This is the rigid bar behind the rubber safety edge of a robot's bumper; the same bar serves front and rear, 40 a year. Datum: the robot's middle, the rods' height and the bar's inner face. Two 10 mm rods with M6 threads hold it at 209 mm each side and let it move in 20 mm. There it meets rubber pads, 30 × 30 mm. In front these are centred on the rods and start 11 mm above them; at the rear they are level with the rods, 183 mm out. The edge is 30 mm high and 20 mm deep, and has a thin lead to bring inside. The belts reach 335 mm out. With their tensioners at full take-up, the front ones start 85 mm behind the bar at rest, and 90 mm behind it at their bevelled outer edges. The whole must pass an 800 mm gate. Against a wall it may take 0.9 kN in its middle.

The bar must cover both belts, turn its ends back for corner hits, and carry 0.9 kN once it rests on the pads. I bend it from 30 × 10 mm 6061-T6 flat bar. 30 mm matches the safety edge. Over 418 mm the load makes 94 N m on a modulus of 500 mm³, or 188 MPa against about 240.

It is straight for 444 mm, then curves back by 58 degrees at an inner radius of 133 mm. The ends reach 343 mm out, past the belts, and with the edge on the bumper is 720 mm wide. At full stroke they still clear the front belts by over 5 mm.

The bar's middle sits 8 mm above the rods. It then overlaps the front pads by 12 mm; centred on the rods, it would catch only 4. Two 6.6 mm holes take the rods' screws, and a third, 150 mm from the middle, passes the lead.

CAD program (FreeCAD, mm):

```python
"""Bumper bar."""

import math
import FreeCAD as App
import Part
from FreeCAD import Vector

BAR_T, BAR_H, BAR_FLAT, BAR_R, BAR_RISE = 10, 30, 222, 133, 8  # rise: bar's middle off its rods; between the pads it bears 1.2 kN, and the belts grip with 0.9
BAR_ANGLE = 58  # the ends clear the belts by 5 at full stroke and full take-up
EDGE_LEAD = (-150, BAR_RISE)
ARM_X = 209
SIDES = (1, -1)
CLEAR = {3: 3.4, 4: 4.5, 5: 5.5, 6: 6.6, 8: 9, 10: 11}


def polar(r, degrees):
    return r * math.cos(math.radians(degrees)), r * math.sin(math.radians(degrees))


def bumper_band(inner, outer, angle=BAR_ANGLE):
    """Plan of what lies between two depths ahead of the bar's inner face."""
    def spot(s, depth, a):
        x, y = polar(BAR_R + depth, a)
        return Vector(s * (BAR_FLAT + y), BAR_R - x, 0)

    def bend(s, depth, start, end):
        return Part.Arc(spot(s, depth, start), spot(s, depth, angle / 2), spot(s, depth, end))

    outline = [
        Part.LineSegment(spot(-1, outer, 0), spot(1, outer, 0)),
        bend(1, outer, 0, angle),
        Part.LineSegment(spot(1, outer, angle), spot(1, inner, angle)),
        bend(1, inner, angle, 0),
        Part.LineSegment(spot(1, inner, 0), spot(-1, inner, 0)),
        bend(-1, inner, 0, angle),
        Part.LineSegment(spot(-1, inner, angle), spot(-1, outer, angle)),
        bend(-1, outer, angle, 0),
    ]
    return Part.Face(Part.Wire([curve.toShape() for curve in outline]))


plan = bumper_band(0, BAR_T)
plan.translate(Vector(0, 0, BAR_RISE - BAR_H / 2))
bar = plan.extrude(Vector(0, 0, BAR_H))
for x, z in [*[(s * ARM_X, 0) for s in SIDES], EDGE_LEAD]:
    bar = bar.cut(Part.makeCylinder(CLEAR[6] / 2, BAR_T, Vector(x, 0, z), Vector(0, -1, 0)))

result = bar
Part.show(result)
```
